Hospital technicians slide a 3 kg battery out through the front of a cart. Please design the cover for that opening, 300 a year.

The opening is 140 mm wide and 80 mm high, with 4 mm corner radii, in a flat 2 mm panel. Its centre is the datum. M3 threads in the panel lie 80 mm to each side and 30 mm above and below. The panel's face is bare metal around them, because the cover is earthed there by its screws. A sill stands proud of the panel from 46.5 mm below the centre downwards.

A foam pad of 60 x 25 mm will be glued to the middle of the cover's inner face. It is squeezed by 2 mm and keeps the battery on its plug, so the cover must not bow noticeably. If the cart is tipped onto its front, the battery's full 30 N rests on the pad. People handle the cover with bare hands and wipe it with disinfectant.

Stiffness matters more than strength here, because any bow is lost from the pad's 2 mm squeeze. A flat plate of 3 mm 5052 is enough. Taken as a beam over the 160 mm between the screws, it bends by about 0.2 mm under 30 N.

The plate is 176 x 92 mm. At the sides it laps the panel by 18 mm, which takes in the screws. Above and below the lap is 6 mm, since the sill leaves only 6.5 mm under the opening.

Four 3.4 mm holes match the threads at 160 x 60 mm. The corners have 8 mm radii.

A laser cuts outline and holes in one pass. The plate is then tumbled to take the sharpness off the edges, as it is held in the hand at every battery change, and anodised for the disinfectant. Anodising insulates, so a 12 mm circle around each hole is masked on the inner face, where the screws clamp it to the panel's bare metal.

The part in CadQuery (millimetres):

```python
"""Battery door."""

import cadquery as cq

BAY_DOOR = (176, 92)
BAY_DOOR_T = 3
BAY_SCREWS = (160, 60)
CLEAR = {2: 2.4, 3: 3.4, 4: 4.5, 5: 5.5, 6: 6.6, 10: 11, 12: 13.5}


result = (
    cq.Workplane("XY")
    .rect(*BAY_DOOR)
    .extrude(BAY_DOOR_T)
    .edges("|Z")
    .fillet(8)
    .faces(">Z")
    .workplane(origin=(0, 0, BAY_DOOR_T))
    .rarray(*BAY_SCREWS, 2, 2)
    .hole(CLEAR[3])
)
```
